- Keeps dirty water in a hand-carried tank when it tilts on the way to the sink.
- The tank's rim, seen from above: 68.3 × 96.3 mm outside, one corner of radius 26 and three of radius 8. Its wall is 2.5 mm thick.
- The lid lies 2.1 mm above the rim. A skirt on its underside goes down inside the tank, 2.8 mm in from the rim's outer edge.
- Only two small clasps, one on each short side, hold the lid down. A user opens them with a finger.
- Dirty water with detergent; opened about once a week.
- 200,000 a year.

Two finger clasps can't press hard round some 300 mm of rim, so the seal has to be soft. Foam gives way at a fraction of the force that solid rubber needs.

The sheet is 3 mm thick. In the 2.1 mm gap it is squeezed by 30%, enough to take up an uneven rim between the clasps.

The ring is 2.8 mm wide, from the rim's outer edge to the lid's skirt. It covers the whole wall, and the skirt centres it. Its adhesive side goes on the lid, so it comes away with the lid and leaves the rim free to rinse.

As a flat ring of constant width it needs only a steel-rule die. The sheet must be of a grade that doesn't soak up water.

CAD program (CadQuery, mm):

```python
"""Tank seal."""

from math import radians, tan
import cadquery as cq

HALF_W = 182
FRONT = -241
FRONT_R = 42
LEAN = 1
PLINTH_LOW = 25
WINDOW_Z = (258, 410)
TANK_BACK = -122
TANK_INSET = 9
DIRTY_X = -98
TANK_WALL = 2.5
CLASP_ROOM = 3.5


def slope(angle):
    return tan(radians(angle))


def lean(z):
    """How far the leaning walls of the dock that the tank stands in have come in at this height."""
    return (z - PLINTH_LOW) * slope(LEAN)


def tank_block(height, short=0):
    """A block with the dirty tank's outline at its rim."""
    i = lean(WINDOW_Z[1]) - lean(PLINTH_LOW) + TANK_INSET
    outer, back, front = i - HALF_W, TANK_BACK - short, FRONT + i + short
    return (
        cq.Workplane("XY", origin=(outer, front, 0))
        .box(DIRTY_X - outer, back - front, height, centered=False)
        .edges("|Z and (>X or >Y)")
        .fillet(8)
        .edges("|Z and <X and <Y")
        .fillet(FRONT_R - i)
    )


seal = tank_block(3, CLASP_ROOM).faces("|Z").shell(-(TANK_WALL + 0.3))

result = seal
```
